- Reinforcement for a service window in a sheet guard at each end of a laser cutter's gantry. A screwed hatch closes the window, behind which are the drive motor and sensors.
- The guard wall is 2 thick, 239 long and 314 high. Datum: its lower front corner, length first, then height.
- The window runs from 11 to 209 and from 25 to 292, with corners of radius 10. It must stay fully open.
- The hatch, also 2 thick, lies on the wall's other face. Its three M4 x 8 screws are at (17, 15), (228, 15) and (228, 282).
- Room: the wall's outline. The gearbox is over 30 behind it.
- Load: hatch and attached housing weigh 2.3 kg. If the gantry runs into its stops at 1.417 m/s and halts in 23 mm, they pull with 2.3 x 1.417² / 0.046 = 100 N.
- The left and right windows are mirror images. 600 a year.

The window leaves the guard wall only 11 wide at the front, and 2 mm sheet holds too little thread for M4. A flat frame behind the wall cures both. It is S235, 4 thick and laser-cut, 237 x 304 outside, so it stays within the wall's edges.

Its opening matches the window, 198 x 267 with the same corners, so nothing narrows the way to the motor. The borders use what the wall leaves: 10 at the front, 29 at the rear, 20 below and 17 above. At 4 thick the frame is 2³ = 8 times as stiff in bending as the same strip of wall.

Three M4 threads go through it, in the wide lower and rear borders. The screws pass 4 of sheet and reach just through the frame, so each gets 4 of thread. In a stop the three share about 100 N.

The frame is flat and its threads go right through, so turned over it fits the opposite hand. It is welded to the guard and powder-coated with it.

CAD program (CadQuery, mm):

```python
"""Hatch frame.

Drawn in the machine's coordinates: x through the thickness from its middle, y to the rear, z up.
The guard wall's lower front corner is at y 2388, z 703.
"""

import cadquery as cq


def inset(span, by):
    return (span[0] + by, span[1] - by)


SHEET = 2  # covers; free cut edges on the outside are brushed or tumbled 0.2 to 0.5, and drawn square
TAPPED = 4  # sheet that holds an M4 thread
SEAM = 1  # gap between neighbouring panels
BEAM_Y = (2193, 2385)
END_Y = (2103, 2410, 2632)
END_Z = (680, 1020, 1145)
GUARD_Z = (703, 803)
POD_Y = (2389, 2607)
POD_Z = (778, 850, 1005)
HATCH_Y = (BEAM_Y[1] + 3, END_Y[2] - 5)
HATCH_Z = (GUARD_Z[0], END_Z[1] - SHEET - SEAM)
HATCH_WINDOW = (inset(POD_Y, 10), (728, POD_Z[2] - 10))
HATCH_HOLES = [(y, HATCH_WINDOW[1][0] - 10) for y in (POD_Y[0] + 16, POD_Y[1] + 9)] + [(POD_Y[1] + 9, POD_Z[2] - 20)]


def oblong(u, v, radius):
    return (
        cq.Workplane("YZ")
        .center(sum(u) / 2, sum(v) / 2)
        .rect(u[1] - u[0], v[1] - v[0])
        .extrude(TAPPED / 2, both=True)
        .edges("|X")
        .fillet(radius)
    )


holes = cq.Workplane("YZ").pushPoints(HATCH_HOLES).circle(4 / 2).extrude(TAPPED, both=True)

frame = (
    oblong(inset(HATCH_Y, SEAM), inset(HATCH_Z, 5), 3)
    .cut(oblong(*HATCH_WINDOW, 10))
    .cut(holes)
)

result = frame
```
